A vehicle's rear axle hangs on a V-shaped trailing frame with one ball joint at its tip. This plate joins the ball joint to the V's two arms.

Datum: the ball's centre; x runs rearward, in mm.
- Ball joint: housing radius 20; an 8 mm tab under the plate reaches x = 48 and takes two M8 bolts at x = 36, 20 to each side. The plate's mid-plane passes through the ball's centre.
- Arms: tubes 30 wide and 40 high, their corners rounded to 6, standing on the plate. Their centrelines start at x = 69, 26 to each side, and spread by 180 for every 200 rearward.
- Load at the ball: 5 kN up or down in a 3 g bump, 1.7 kN fore and aft.
- Road spray, stones.

Needed: 100 a year.

Between the ball and the tubes the plate works alone, as a cantilever. Its outline therefore follows the bending moment: 66 mm wide at the tip, 80 at x = 60, and then flaring to 164 at x = 113, under the spreading arms; from there the 12 mm corner radius draws it in to the rear edge at x = 125. At x = 60 the moment is 5,000 x 60 = 300,000 N mm; with 10 mm thickness the section has 80 x 10² / 6 = 1,333 mm³, so the stress is 225 MPa. S355 carries that; 8 mm would reach about 350.

The front edge stays at x = 24, 4 mm clear of the joint's housing. The rear edge gives each tube about 74 mm of seat along its centreline, enough for a weld of about 60 mm down both sides. The tube's outer flank starts 1.4 mm inside the plate's edge and is flush with it by x = 105, which leaves no ledge for a fillet; the outer weld fills the groove under the tube's rounded corner instead.

The plate is flat, laser cut, with two 9 mm holes drilled for the M8 bolts, so a worn joint can be replaced without touching the welded frame. Coating follows the welding.

CAD program (CadQuery, mm):

```python
"""Nose plate. x runs rearward from the ball's centre, which lies at z = 5, halfway up the plate."""

import cadquery as cq

CLEAR = {3: 3.4, 4: 4.5, 5: 5.5, 6: 6.6, 8: 9, 10: 11, 12: 13}  # clearance holes by thread
ARM_T = 10
TAB_BOLTS = [(36, 20), (36, -20)]

NOSE_GAP = 24  # from a ball's centre to the plate that carries it

result = (
    cq.Workplane("XY")
    .polyline([(NOSE_GAP, -33), (60, -40), (125, -96), (125, 96), (60, 40), (NOSE_GAP, 33)])
    .close()
    .extrude(ARM_T)
    .edges("|Z").edges("<X").fillet(8)
    .edges("|Z").edges(">X").fillet(12)
    .faces(">Z").workplane(origin=(0, 0, ARM_T))
    .pushPoints(TAB_BOLTS)
    .hole(CLEAR[8])
)
```
